- Keeps a welding torch cable and two motor leads from rubbing on each other inside a robot's hollow forearm joint.
- Datum: the joint axis, and the floor of a recess 48.6 mm across and 3 mm deep. A flat face with a 40 mm opening closes the recess 0.2 mm beyond its mouth.
- A notch 6 mm wide leads outward from the recess at 0°, to a 56 mm bore.
- Behind the datum: a smooth sleeve, bore 37, 110 mm long. Then a drum where the leads lie in loose coils; stay within 20 mm radius there. The drum's rear opening, 48 mm across, is 201 mm behind the datum. Space ends at 222 mm.
- Torch cable: 20 mm, with 24 mm plugs that must pass. It enters at the rear on the axis.
- Leads: 7 mm at 65° and 5.5 mm at 105°. They are in place first.
- The guide turns ±180° against the drum.
- 400 a year.

The 37 mm sleeve is the tight spot. A 26 mm way, which passes the plugs, would leave only 5.5 mm all round if it were central, too little for the 7 mm lead. I drop it 3.5 mm off the axis. That gives 9 mm above for the leads and leaves a 1.75 mm wall below.

The leads lie in grooves open to the outside, 6.7 and 5.2 mm wide, so they are pressed in from the side and held. The sleeve then closes the grooves. The body is 36.5 mm across.

Behind the sleeve only a tube with a 1.5 mm wall runs on. It slants back to the axis and ends 205 mm behind the datum, past the drum's opening, so the torch cable never touches the coils.

A 48 mm collar, 3 mm thick, is trapped in the recess, and a 5.6 mm lug in the notch makes the guide turn with the joint.

An off-centre bore running into a slanting tube would need long, awkward cores in a mould. Sintered PA12 makes it in one piece without a tool, which suits 400 a year.

CAD program (build123d, mm):

```python
"""Cable guide. The leads are pressed into its two grooves, which the sleeve then closes. Behind the sleeve its tube runs on through their coils, back to the axis.

z runs forward along the joint's axis; the brief's datum, the floor of the recess, lies at z = 14.8.
"""

import math
from typing import NamedTuple
from build123d import *

CENTRE = ((0, 0),)


def polar(radius, angle):
    return radius * math.cos(math.radians(angle)), radius * math.sin(math.radians(angle))


GRIP = 0.6  # each groove is narrower than its lead by half of this
NOTCH = 6  # width of the notch that takes the lug


class StrainWave(NamedTuple):
    """A hollow strain wave unit with its own crossed roller bearing. Lengths run from the seat of its flange: spigot and shaft behind it; flange and output before it."""

    name: str
    ratio: int
    flange: tuple
    spigot: tuple
    output: tuple
    shaft: tuple
    bore: int
    case_bolts: tuple
    output_bolts: tuple
    input_bolts: tuple
    grams: int


J4_REDUCER = StrainWave("strain wave reducer, size 32 flat, with hollow shaft 41, 50 to 1, 53 N m", 50, (147, 11), (115, 32.5), (97, 25), (54, 39.5), 41, (132, 12, 5), (72, 8, 5), (47.5, 6, 3), 3100)


class Lead(NamedTuple):
    """A lead to the wrist: diameter; angles of its inlet in the drum and of its groove in the guide; its coil (radius, pitch, turns); its place in the lead bush."""

    d: float
    inlet: int
    groove: int
    coil: tuple
    bush: float

    @property
    def in_guide(self):
        return polar((CABLE_GUIDE_D - self.d) / 2, self.groove)


J4_SEAT_X = 325
POWER_LEAD, SIGNAL_LEAD = Lead(7, 148, 65, (35, 8, 4.125), 3.3), Lead(5.5, 111, 105, (26.5, 6.2, 5.25), -3.9)
WRIST_LEADS = (POWER_LEAD, SIGNAL_LEAD)
J4_OUTPUT_X = J4_SEAT_X + J4_REDUCER.output[1]
ROOT_X = J4_OUTPUT_X + 14
ROOT_PILOT = 56
J4_SLEEVE, J4_SLEEVE_LENGTH, J4_COLLAR_THICK = (40, 37, 48), 110, 3  # outside, bore, collar
CABLE_GUIDE_D, CABLE_GUIDE_REAR, CABLE_GUIDE_WALL = 36.5, 160, 1.5  # keeps the torch cable and the wrist's leads apart, in the sleeve and the drum
TORCH_BORE, TORCH_DROP = 26, 3.5  # the guide's way for the torch cable and its plugs, which lies so far under the axis


def wrapped(circles):
    """The closed path, counter-clockwise, that wraps circles (u, v, r); r is 0 at a sharp corner and negative in a hollow one.

    Gives for each circle the directions, in radians, of the points where the path meets it and leaves it.
    """
    normals = [math.atan2(b[1] - a[1], b[0] - a[0]) - math.acos((a[2] - b[2]) / math.dist(a[:2], b[:2])) for a, b in zip(circles, circles[1:] + circles[:1])]
    turns = []
    for (_, _, r), start, end in zip(circles, normals[-1:] + normals[:-1], normals):
        turns.append((start, start + math.copysign((math.copysign(1, r) * (end - start)) % math.tau, r)))
    return turns


def outline(circles):
    """The face inside that path; one circle alone is a disc."""
    if len(circles) == 1:
        return Face(Wire([Edge.make_circle(circles[0][2], Plane((*circles[0][:2], 0)))]))
    spots = [[(u + r * math.cos(a), v + r * math.sin(a)) for a in (start, (start + end) / 2, end)] for (u, v, r), (start, end) in zip(circles, wrapped(circles))]
    edges = []
    for (meet, mid, leave), following in zip(spots, spots[1:] + spots[:1]):
        if math.dist(meet, leave) > 1e-6:
            edges.append(Edge.make_three_point_arc(meet, mid, leave))
        if math.dist(leave, following[0]) > 1e-6:
            edges.append(Edge.make_line(leave, following[0]))
    return Face(Wire(edges))


def polygon(*points):
    """Circles for the polygon through points (u, v) or (u, v, corner radius), given either way round."""
    if sum(a[0] * b[1] - a[1] * b[0] for a, b in zip(points, points[1:] + points[:1])) < 0:
        points = points[::-1]
    circles = []
    for before, (u, v, *radius), after in zip(points[-1:] + points[:-1], points, points[1:] + points[:1]):
        a, b = (Vector(p[0] - u, p[1] - v).normalized() for p in (before, after))
        r = radius[0] if radius else 0
        centre = Vector(u, v) + (a + b) * (r / abs(a.cross(b).Z) if r else 0)
        circles.append((centre.X, centre.Y, math.copysign(r, b.cross(a).Z)))
    return circles


def box(u0, u1, v0, v1, r=0):
    return polygon((u0, v0, r), (u1, v0, r), (u1, v1, r), (u0, v1, r))


def disc(d, at=(0, 0)):
    return [(*at, d / 2)]


def pad(plane, circles, height, draft=0, edge=0, mode=Mode.ADD):
    """Extrudes an outline from the plane, with draft, and with its far edge rounded."""
    with BuildPart(mode=Mode.PRIVATE) as prism:
        extrude(plane * outline(circles), amount=abs(height), dir=plane.z_dir * math.copysign(1, height), taper=draft)
        if edge:
            fillet(prism.faces().sort_by(Axis(plane.origin, plane.z_dir * height))[-1].edges(), edge)
    add(prism.part, mode=mode)


def spin(profile, plane=Plane.XY, at=CENTRE, mode=Mode.ADD):
    """Revolves points (radius, height[, corner radius]) about the plane's normal, at each place."""
    with BuildPart(mode=Mode.PRIVATE) as round_piece:
        revolve(Plane.XZ * outline(polygon(*profile)), Axis.Z)
    add([plane.location * Pos(*place) * round_piece.part for place in at], mode=mode)


LEAD_IN = 0.6


def tube_profile(inner, outer):
    """A turned section from steps (d, from, to) of the bore and of the outside, both rising along z; the corners that lead are chamfered."""
    points = []
    for steps, way in ((outer, 1), (inner[::-1], -1)):
        for k, (d, *span) in enumerate(steps):
            for z, inward, beside in zip(span[::way], (way, -way), (k - 1, k + 1)):
                step = (d - steps[beside][0]) * way if 0 <= beside < len(steps) else d
                c = 0.4 if step > 1.5 and d else 0
                points += [(d / 2 - way * c, z), (d / 2, z + inward * c)][:: inward * way] if c else [(d / 2, z)]
    return points


J4_FLANGE_THICK = ROOT_X - J4_OUTPUT_X
J4_SPIGOT_TOP = J4_FLANGE_THICK + 3.8
J4_COLLARS = (J4_SPIGOT_TOP - 2 * J4_COLLAR_THICK, J4_SPIGOT_TOP - J4_COLLAR_THICK, J4_SPIGOT_TOP)  # the sleeve's, then the guide's; the forearm traps both

(_, low, top), mouth, way = J4_COLLARS, CABLE_GUIDE_REAR - J4_OUTPUT_X, (0, -TORCH_DROP)
rear = low - J4_SLEEVE_LENGTH

def tube_ends(d):
    return [Plane.XY.offset(z) * outline(disc(d, at)) for z, at in ((mouth, (0, 0)), (rear, way))]

with BuildPart() as guide:
    spin(tube_profile([(0, rear, top)], [(CABLE_GUIDE_D, rear, low), (J4_SLEEVE[2], low, top)]))
    pad(Plane.XY.offset(low), box(0, ROOT_PILOT / 2 - 0.7, 0.2 - NOTCH / 2, NOTCH / 2 - 0.2), J4_COLLAR_THICK)  # lug
    loft(tube_ends(TORCH_BORE + 2 * CABLE_GUIDE_WALL))
    loft(tube_ends(TORCH_BORE), mode=Mode.SUBTRACT)
    spin([(0, rear), (TORCH_BORE / 2, rear), (TORCH_BORE / 2, top - 2), (TORCH_BORE / 2 + LEAD_IN, top), (0, top)], at=(way,), mode=Mode.SUBTRACT)
    for lead in WRIST_LEADS:
        groove = [(*place, (lead.d - GRIP / 2) / 2) for place in (lead.in_guide, polar(J4_SLEEVE[2], lead.groove))]
        pad(Plane.XY.offset(rear), groove, top - rear, mode=Mode.SUBTRACT)

result = guide.part
```
